- Sets the gap between the two lenses that turn a telescope's image upright, and blocks stray light between them.
- Datum: the spacer's end nearest the eye.
- Lenses: one at each end, 16 mm across with 25 mm face radius. Each seats on a 14 mm circle, and the seats are 47 apart.
- A light stop with a 5 mm hole is needed, its rear face 19 from the datum.
- It slides into a brass tube with a 16.2 mm bore. A rubber ring presses the stack lightly endways.
- The telescope is already heavy at this end, so grams count.
- 5 to 35 °C; no reflections from the inside.
- 600 a year.

Light weight and a black inside point to aluminium, 6061, turned from bar and black anodised. In brass the tube alone would weigh 19 g; in aluminium it is 6 g, and anodising leaves no paint to flake onto the lenses.

The outside is 16.0 mm, so it slides into the 16.2 mm tube without jamming. The bore is 14 mm, which makes each end the lens seat itself. That leaves a 1 mm wall, ample for the light pressure of a rubber ring.

The stop is a web 1 mm thick with a 5 mm hole, left standing while the bore is turned from both ends. Being one piece with the tube, it can't shift or tilt. It lies 19 mm from the eye end, so the spacer has to go in the right way round.

The part in CadQuery (millimetres):

```python
"""Relay spacer."""

import cadquery as cq

DRAW_BORE = 16.2
LENS_SEAT_D, STOP_T = 14, 1
RELAY_SPACER = (47, 5, 19)


def make_lens_spacer(length, stop_d, stop_z, edge=0.2):
    d = DRAW_BORE - 0.2
    return (
        cq.Workplane("XY")
        .circle(d / 2)
        .extrude(length)
        .faces("<Z or >Z")
        .edges()
        .chamfer(edge)
        .faces(">Z")
        .workplane()
        .cboreHole(stop_d, LENS_SEAT_D, length - stop_z - STOP_T)
        .faces("<Z")
        .workplane()
        .hole(LENS_SEAT_D, stop_z)
    )


result = make_lens_spacer(*RELAY_SPACER)
```
